- Lower jaw of a table nutcracker, and the stand for its lever's pivot. 10,000 a year, used indoors, touches food.
- Datum: middle of the sole; x forward, y up, z to the near side.
- Plinth: flat top, 174 x 41 mm. Two countersunk 3 x 16 screws, heads 6 mm, enter from above at x -55, z 10.5 and x 44, z -10.5.
- Pivot: x 55.5, y 42. A rivet's 4.8 mm tail grips this part from z -0.05 to -5.5.
- Lever: its lug fills the near half and sweeps 9.3 mm below the pivot. Its far half leaves a 7.5 mm radius free. Opened fully, its stop face lies 7.5 to 10 mm out, 20° below forward.
- Shut, its heel rests at x 1 to 7, y 39.5.
- Nuts of 16 to 32 mm sit at x 27.5, with 1,530 N down; the rivet pulls up 1,210 N.

One stiff piece has to join cradle and pivot, so it is a grey iron sand casting. It parts on the web's middle plane, which lets the window under the cradle open along the pull without a core.

The cradle is hollow, with a 20 mm radius and nine grooves 1.3 mm deep to hold the nut. Its bridge is 10 mm wide at the top. Taken as simply supported, it sees about 140 MPa, against the iron's 250. A hump behind it meets the heel at y 39.5.

On the far side a lug of 6.5 mm radius leaves the lever 1 mm of room, and a shoulder beside it takes the stop face. The near half is milled away round the pivot, down to a wall that falls 20° forward and clears the lever's lug. The rivet's hole is 4.9 mm.

The foot, 132 x 30 mm, slopes from 6.5 mm thick at the middle to 4 mm at the edge, so it leaves the sand. Its sole is milled flat. At z 10.5 a 9 mm countersink passes the web by 1 mm.

The part in CadQuery (millimetres):

```python
"""Fixed jaw."""

import math
import cadquery as cq


def polar(reach, angle):
    return cq.Vector(reach * math.cos(math.radians(angle)), reach * math.sin(math.radians(angle)))


SCREW_HEAD = 6
SCREW_HOLE = 3.4
SINK_D = 9
REAR_SCREW_X, SCREW_Y = -55, 10.5
FRONT_SCREW_X = 44  # on the far side, where the tools pass the lug
SCREWS = [(REAR_SCREW_X, -SCREW_Y), (FRONT_SCREW_X, SCREW_Y)]
PIVOT = (55.5, 42)  # from the middle of the sole
JAW_HOLE = 4.9
LAP_GAP = 0.05  # from each lug's face to the middle plane
LUG_R, LUG_HALF = 6.5, 5.5  # the fixed lug
JAW_LAP_R = 9
POST_LEAN = 20  # of the post's front edge, below the lug
STOP_ANGLE, STOP_R, STOP_HALF, STOP_EDGE = -20, 11, 4.8, 0.6  # the opening stop, a radial shoulder on the fixed lug
STOP = [(0, 0, 0), (STOP_R, STOP_ANGLE, 0.8), (10, -75, 0)]  # (distance, angle, radius) from the pivot
DRAFT = 2
PANEL_DEPTH, PANEL_SLOPE, PANEL_R, PANEL_RIM = 1.8, 40, 2.1, 1
TOOTH_PITCH, TOOTH_H = 3, 1.3
FOOT_L, FOOT_W, FOOT_NOSE = 132, 30, 4
FOOT_RIDGE, FOOT_EDGE, FOOT_BLEND = 6.5, 4, 2
SCREW_SEAT = FOOT_RIDGE - (FOOT_RIDGE - FOOT_EDGE) * (2 * SCREW_Y + SCREW_HEAD) / FOOT_W  # a head is flush on the low side of the slope
SINK_TOP = SCREW_SEAT + (SINK_D - SCREW_HEAD) / 2
WAIST_W, WAIST_FROM, WAIST_TO = 24, -35, 30
JAW_HALF, JAW_EDGE = 5, 1.6
HUMP_Y = 39.5  # the closing stop
CRADLE_X, CRADLE_TEETH = 27.5, 9
CRADLE = [(14.5, HUMP_Y, 3), (CRADLE_X, 33.5, 20), (42, 40.5, 3)]
POST_TOP = cq.Vector(*PIVOT) + polar(LUG_R, -POST_LEAN)
POST_WAIST = POST_TOP + polar(14, -90 - POST_LEAN)
JAW = [(-61.5, 2, 0), (-58.5, 27.5, 6), (-31, 21.7, 45), (-15, 25.5, 18), (-1.5, HUMP_Y, 7), *CRADLE,  # rear rib, hump
       (PIVOT[0], 40.5, 0), (POST_TOP.x, POST_TOP.y, 0), (POST_WAIST.x, POST_WAIST.y, 25), (57.5, 13, 15), (61, 2, 0),  # front post
       (41.5, 2, 0), (41, 25, 3), (-2, 25, 3), (-5, 2, 0)]  # window
WINDOW_BORDER = [(-17.5, -3, 3), (30, -3, 3), (40.5, 32, 3), (-7.5, 32, 6)]
REAR_PANEL = [(-47, -3, 3), (-26, -3, 3), (-14, 23, 3), (-30.5, 18.5, 38), (-46.5, 22, 3)]
DIMPLE, DIMPLE_R, DIMPLE_DEPTH = [(-1, 36.5), (3, 36.5), (8, 36), (13, 35.5)], 2, 0.7


def rounding(before, corner, after, r):
    """The start, middle and end of the arc that rounds a corner."""
    into, out = (corner - before).normalized(), (after - corner).normalized()
    half = into.getAngle(out) / 2
    reach = r * math.tan(half)
    middle = corner + (out - into).normalized() * (r / math.cos(half) - r)
    return corner - into * reach, middle, corner + out * reach


def outline(corners, inset=0, plane="XY"):
    """A closed line from corners, each rounded to its radius; the inset moves all of it inwards."""
    points = [cq.Vector(x, y) for x, y, _ in corners]
    sides = [(b - a).normalized() for a, b in zip(points, points[1:] + points[:1])]
    area = sum(a.cross(b).z for a, b in zip(points, points[1:] + points[:1]))

    places, radii = [], []
    for i, (_, _, r) in enumerate(corners):
        into, out = sides[i - 1], sides[i]
        bend = math.copysign(1, area) * into.cross(out).z  # negative in a hollow corner
        places.append(points[i] + (out - into) * (inset / bend))
        radii.append(r - math.copysign(1, bend) * inset if r else 0)

    line = cq.Workplane(plane)
    for i, r in enumerate(radii):
        start, middle, end = rounding(places[i - 1], places[i], places[(i + 1) % len(places)], r)
        line = line.lineTo(start.x, start.y) if i else line.moveTo(start.x, start.y)
        if r:
            line = line.threePointArc((middle.x, middle.y), (end.x, end.y))
    return line.close()


def drafted(corners, height, angle):
    """A prism on the parting, with sides that lean inwards by the angle."""
    base = outline(corners).val()
    top = outline(corners, height * math.tan(math.radians(angle))).val().moved(cq.Location((0, 0, height)))
    return cq.Workplane(obj=cq.Solid.makeLoft([base, top], True))


def pad(corners, height, edge, angle=DRAFT):
    """A drafted pad on the parting, with its top edge rounded."""
    return drafted(corners, height, angle).faces(">Z").edges().fillet(edge)


def panel(corners, face_z):
    """What a sunk panel with sloping sides takes out of the face at that height."""
    return pad(corners, PANEL_DEPTH + 0.1, PANEL_R, PANEL_SLOPE).mirror("XY").translate((0, 0, face_z + 0.1))


def lies_on(body):
    """A test for edges whose middle lies on the body."""
    shape = body.val()
    return lambda e: cq.Vertex.makeVertex(*e.positionAt(0.5).toTuple()).distance(shape) < 1e-3


def groove(points, r, depth, face_z):
    """A round groove that follows the face at that height and runs out at both ends."""
    lifts = [r + 0.2, *[r - depth] * (len(points) - 2), r + 0.2]
    path = cq.Edge.makeSpline([cq.Vector(x, y, face_z + lift) for (x, y), lift in zip(points, lifts)])
    return cq.Workplane(cq.Plane(path.positionAt(0), normal=path.tangentAt(0))).circle(r).sweep(path)


def teeth(hollow, count):
    """Vees that point down, evenly spaced along a hollow jaw of three corners and square to it."""
    vee = drafted([(0, -TOOTH_H, 0), (TOOTH_H + 1, 1, 0), (-TOOTH_H - 1, 1, 0)], JAW_HALF + 1, -DRAFT).val()
    first, corner, last = [cq.Vector(x, y) for x, y, _ in hollow]
    start, middle, end = rounding(first, corner, last, hollow[1][2])
    rim = (
        cq.Workplane()
        .moveTo(first.x, first.y)
        .lineTo(start.x, start.y)
        .threePointArc((middle.x, middle.y), (end.x, end.y))
        .lineTo(last.x, last.y)
        .wire()
        .val()
    )
    flank, arc, _ = sorted(rim.Edges(), key=lambda e: e.Center().x)
    places = [(flank.Length() + arc.Length() / 2 + (k - (count - 1) / 2) * TOOTH_PITCH) / rim.Length() for k in range(count)]
    return [vee.moved(cq.Location(cq.Plane(rim.positionAt(u), rim.tangentAt(u), (0, 0, 1)))) for u in places]


def jaw_lap():
    """The room in the fixed jaw for the lever's lug and nose; its lower wall is square to the post's front edge."""
    r = JAW_LAP_R
    return (
        outline([(-r, -r, r), (2 * r, -r, 0), (2 * r, 2 * r, 0), (-r, 2 * r, 0)])
        .extrude(2 * LUG_HALF)
        .rotate((0, 0, 0), (0, 0, 1), -POST_LEAN)
        .translate((*PIVOT, -LAP_GAP))
    )


def foot():
    """The near half of the foot, which slopes away from the parting."""
    end, side, waist = FOOT_L / 2, FOOT_W / 2, WAIST_W / 2
    plan = [(-end, 0, 0), (end, 0, 0), (end - 1, side / 2, 20), (end - FOOT_NOSE, side, 3), (WAIST_TO + 3, side, 3), (WAIST_TO, waist, 2),
            (WAIST_FROM, waist, 2), (WAIST_FROM - 3, side, 3), (FOOT_NOSE - end, side, 3), (1 - end, side / 2, 20)]
    section = (
        cq.Workplane("YZ")
        .polyline([(0, 0), (FOOT_RIDGE, 0), (FOOT_EDGE, side), (0, side)])
        .close()
        .extrude(FOOT_L, both=True)
    )
    plate = outline(plan, plane="XZ").extrude(-FOOT_RIDGE - 1).intersect(section)
    return plate.faces(">Y").edges().filter(lambda e: e.Center().z > 0.1).fillet(JAW_EDGE)


def jaw_casting():
    shoulder = [(*polar(reach, angle).toTuple()[:2], r) for reach, angle, r in STOP]

    body = pad(JAW, JAW_HALF, JAW_EDGE)
    for corners in (WINDOW_BORDER, REAR_PANEL):
        sunk = panel(corners, JAW_HALF)
        body = body.cut(sunk).edges(">Z").filter(lies_on(sunk)).fillet(PANEL_RIM)

    plate = foot()
    body = body.union(plate).edges().filter(lies_on(body)).filter(lies_on(plate)).fillet(FOOT_BLEND)

    body = body.cut(groove(DIMPLE, DIMPLE_R, DIMPLE_DEPTH, JAW_HALF))
    for tooth in teeth(CRADLE, CRADLE_TEETH):
        body = body.cut(tooth)

    lug_top = LUG_R - LUG_HALF * math.tan(math.radians(DRAFT))
    lug = cq.Workplane(obj=cq.Solid.makeCone(LUG_R, lug_top, LUG_HALF)).faces(">Z").edges().fillet(JAW_EDGE)
    body = body.union(lug.translate((*PIVOT, 0)))
    body = body.union(pad(shoulder, STOP_HALF, STOP_EDGE).translate((*PIVOT, 0)))
    return body.mirror("XY", union=True)


result = (
    jaw_casting()
    .cut(jaw_lap())
    .copyWorkplane(cq.Workplane("XY"))
    .pushPoints([PIVOT])
    .hole(JAW_HOLE)
    .copyWorkplane(cq.Workplane("ZX", origin=(0, SINK_TOP, 0)))
    .pushPoints([(-y, x) for x, y in SCREWS])
    .cskHole(SCREW_HOLE, SINK_D, 90, depth=FOOT_RIDGE)
)
```
